Close the open end of a jack's hydraulic cylinder, guide its rod and stop its piston at full stroke.

- Barrel: 57.15 mm outside, with an internal M52x1.5 thread 16 mm long. Below the thread is a 50 mm bore, 4.5 mm deep, true to the cylinder's bore.
- Rod: 35.92 mm, hard chromed. Piston: 47.7 mm.
- If the mechanic keeps pumping at full height, the piston presses on this part with 127 kN.
- Oil is only behind the piston. The space ahead of it holds air, which must pass in and out through a small M3 breather plug.
- Floor grit must be kept off the rod's running surface.
- The part must come out for a change of seals, with an ordinary spanner.
- Quantity: 2,000 a year.

Ductile iron runs well against chromed steel, so the gland guides the rod directly in its 36 mm bore, without a bush. It is turned and threaded from bar.

A thread alone centres poorly. The inner end therefore has a 49.95 mm pilot that fits the barrel's 50 mm bore. Behind it come 11 mm of M52x1.5 thread, which take the 127 kN at about 146 MPa in shear. The piston meets the flat inner face on a ring between 36 and 47.7 mm, at 165 MPa.

A groove in the bore, 39.9 mm in diameter and 3.3 mm wide, holds a 2.4 mm O-ring as a wiper. There is no pressure seal here, since only air lies ahead of the piston.

The 56 mm flange seats on the barrel and stays within its outside. Two flats, 50 mm across, take the spanner. A 2.5 mm hole runs through the gland beside the bore and is tapped M3 at the outside for the breather.

The part in FreeCAD (millimetres):

```python
"""Gland."""

import FreeCAD as App
import Part
from FreeCAD import Vector

ROD_D = 36
BARREL_M = 52
BARREL_THREAD = 16
RELIEF = 3
GLAND_L = 20
GLAND_FLANGE = 5
GLAND_AF = 50
PILOT_D = 50
VENT_R = 22.4
WIPER_GROOVE = (39.9, 12, 15.3)

VENT_HOLE = dict(d=2.5, tap=3, tap_depth=6)  # through the gland, for a breather

GLAND_THREAD = (GLAND_L - BARREL_THREAD + 1, GLAND_L - RELIEF)


def gland_blank():
    bore, m, pilot, (start, end) = ROD_D / 2, BARREL_M / 2, PILOT_D / 2 - 0.025, GLAND_THREAD
    profile = [  # its pilot centres it in the barrel
        (bore, 0), (pilot - 0.5, 0), (pilot, 0.5), (pilot, start), (m, start + 1), (m, end),
        (m - 1.2, end), (m - 1.2, GLAND_L), (28, GLAND_L), (28, GLAND_L + GLAND_FLANGE - 1),
        (27, GLAND_L + GLAND_FLANGE), (bore, GLAND_L + GLAND_FLANGE),
    ]
    points = [Vector(r, 0, z) for r, z in profile]
    face = Part.Face(Part.makePolygon(points + points[:1]))
    blank = face.revolve(Vector(0, 0, 0), Vector(0, 0, 1), 360)
    groove_d, z0, z1 = WIPER_GROOVE
    groove = Part.makeCylinder(groove_d / 2, z1 - z0, Vector(0, 0, z0))
    return blank.cut(groove)


top = GLAND_L + GLAND_FLANGE

flats = [
    Part.makeBox(10, 60, 2 * GLAND_FLANGE - 2,
                 Vector(s * (GLAND_AF / 2 + 5) - 5, -30, top - GLAND_FLANGE + 1))
    for s in (-1, 1)
]

vent = Part.makeCylinder(VENT_HOLE["d"] / 2, top + 2, Vector(0, VENT_R, -1))
tap = Part.makeCylinder(VENT_HOLE["tap"] / 2, VENT_HOLE["tap_depth"] + 1,
                        Vector(0, VENT_R, top - VENT_HOLE["tap_depth"]))

result = gland_blank()
for tool in flats + [vent, tap]:
    result = result.cut(tool)

Part.show(result)
```
